A servo turns a robot's neck through a toothed belt. This part holds the servo and lets a technician tension the belt.

- Datum: the servo's shaft; x across the belt, y along it.
- Servo: case 40.4 × 20 mm, centred at x = -10.1, passing down through the part. Its ears lie on top, with M3 screws at x = -34.85 and 14.65, y = ±5.
- Below is a 4 mm steel deck with an opening of 68 × 46 mm centred at x = -6, and M4 threads at x = -52 and 36, y = 0.
- Two M4 standoffs, 7 mm across flats, hang from the part through the opening at (-22, -15) and (22, 15). They carry a bearing for the shaft's end.
- Adjustment: at least 2 mm each way along y.
- Belt pull: about 200 N, pretension included.
- Required: 300 a year.

Everything here lies in one plane, so a flat plate does it: 3 mm mild steel, laser cut, tapped and zinc plated. Steel gives the M3 screws six turns of thread and the M4 standoffs four, without nuts that would be hard to reach below.

The plate is 104 × 44 mm. It bridges the deck's opening and rests on the deck at both ends, where two 4.5 mm slots let it slide 3 mm each way. There is room for little more: a standoff reaches 15 + 4 mm from the middle, and with 3 mm of travel comes to 22, inside the opening's 23.

Two M4 screws at 2 kN each, with friction 0.15, hold 600 N against a belt pull of 200, so the plate stays where it is set.

The servo's window is 41.4 × 21 mm, which clears the case by 0.5 mm at its sides and by 0.4 and 0.6 mm at its ends. The ear screws place the servo, not the window.

CAD program (CadQuery, mm):

```python
"""Servo plate. Slides in its slots to tension the belt."""

import cadquery as cq

SERVO_HOLES = [(x, y) for x in (-34.85, 14.65) for y in (-5, 5)]  # standard servo ears, with eyelets for M3
SERVO_PLATE_SCREWS_X, SERVO_PLATE_T = (-52, 36), 3
STEADY_POSTS = [(-22, -15), (22, 15)]

plate = (
    cq.Workplane("XY")
    .center(-8, 0)
    .rect(104, 44)
    .extrude(SERVO_PLATE_T)
    .edges("|Z")
    .fillet(5)
)

servo_window = (
    cq.Workplane("XY")
    .center(-10, 0)
    .rect(41.4, 21)
    .extrude(SERVO_PLATE_T)
    .edges("|Z")
    .fillet(0.5)
)

slots = (
    cq.Workplane("XY")
    .pushPoints([(x, 0) for x in SERVO_PLATE_SCREWS_X])
    .slot2D(6 + 4.5, 4.5, 90)
    .extrude(SERVO_PLATE_T)
)

# Tapped holes are drawn at the thread's size.
servo_holes = cq.Workplane("XY").pushPoints(SERVO_HOLES).circle(3 / 2).extrude(SERVO_PLATE_T)
steady_holes = cq.Workplane("XY").pushPoints(STEADY_POSTS).circle(4 / 2).extrude(SERVO_PLATE_T)

result = plate.cut(servo_window).cut(slots).cut(servo_holes).cut(steady_holes)
```
